A brass nut on a robot's welding torch is live, at up to 113 V, and people touch it when they change the neck. It needs an insulating cover that also lets a spanner turn it.

Measured upward from the nut's lower end:

- Nut: 28 mm across, 28 mm long, bore 19.5 mm.
- Above it, from 30 mm up, is the torch's insulating sleeve, 28 mm across, which doesn't turn.
- Below it, from −3.5 mm down, is the neck's steel jacket, 19.05 mm across, which carries no voltage.
- No live metal may show in either gap.
- Tightening torque: up to 20 N m.
- The space within 22 mm of the axis is free.

Expect heat from the neck, and spatter. 1,000 a year.

Phenolic laminate insulates, doesn't melt, and is strong enough for a spanner. It is turned from rod, and two flats are milled.

The shell is pressed over the nut, whose surface is to be knurled. At 20 N m the grip carries 20 / 0.014 = 1,430 N, under 1 MPa over the knurl. An inner step rests on the nut's lower end, so the shell can't ride up.

Both gaps are closed by overlap. At the top the shell runs 3 mm over the sleeve, with 0.2 mm of room so that it can turn. At the bottom, a 19.5 mm bore covers the first 2.5 mm of the jacket.

Outside it is 36 mm across, which leaves 4 mm of wall. The flats are 34 mm apart and run its whole length, with about 3 mm of wall beneath them. The upper edge is bevelled.

The part in CadQuery (millimetres):

```python
"""Nut shell. z runs up the torch, and the nut's lower end lies at z = -105."""

import cadquery as cq

SLEEVE_D = 28

NUT_D = 28
NUT_Z = (-105, -77)
NUT_BORE = 19.5
SHELL_D, SHELL_FLATS, SHELL_Z = 36, 34, (-111, -72)
EASE = 0.5  # chamfer on each square outside corner

low, top = SHELL_Z
sleeve_r = (SLEEVE_D + 0.4) / 2
shell_r = SHELL_D / 2
bore_r = NUT_BORE / 2

shell = (
    cq.Workplane("XZ")
    .polyline([
        (sleeve_r, top - EASE),
        (sleeve_r + EASE, top),
        (shell_r - 2, top),
        (shell_r, top - 2),
        (shell_r, low + EASE),
        (shell_r - EASE, low),
        (bore_r + EASE, low),
        (bore_r, low + EASE),
        (bore_r, NUT_Z[0] - EASE),
        (bore_r + EASE, NUT_Z[0]),
        (NUT_D / 2, NUT_Z[0]),
        (NUT_D / 2, NUT_Z[1] - 1),
        (sleeve_r, NUT_Z[1]),
    ])
    .close()
    .revolve(360, (0, 0), (0, 1))
)

# spanner flats
flats = (
    cq.Workplane("XY")
    .workplane(offset=low)
    .rarray(SHELL_FLATS + 5, 1, 2, 1)
    .rect(5, 30)
    .extrude(top - low)
)

result = shell.cut(flats)
```
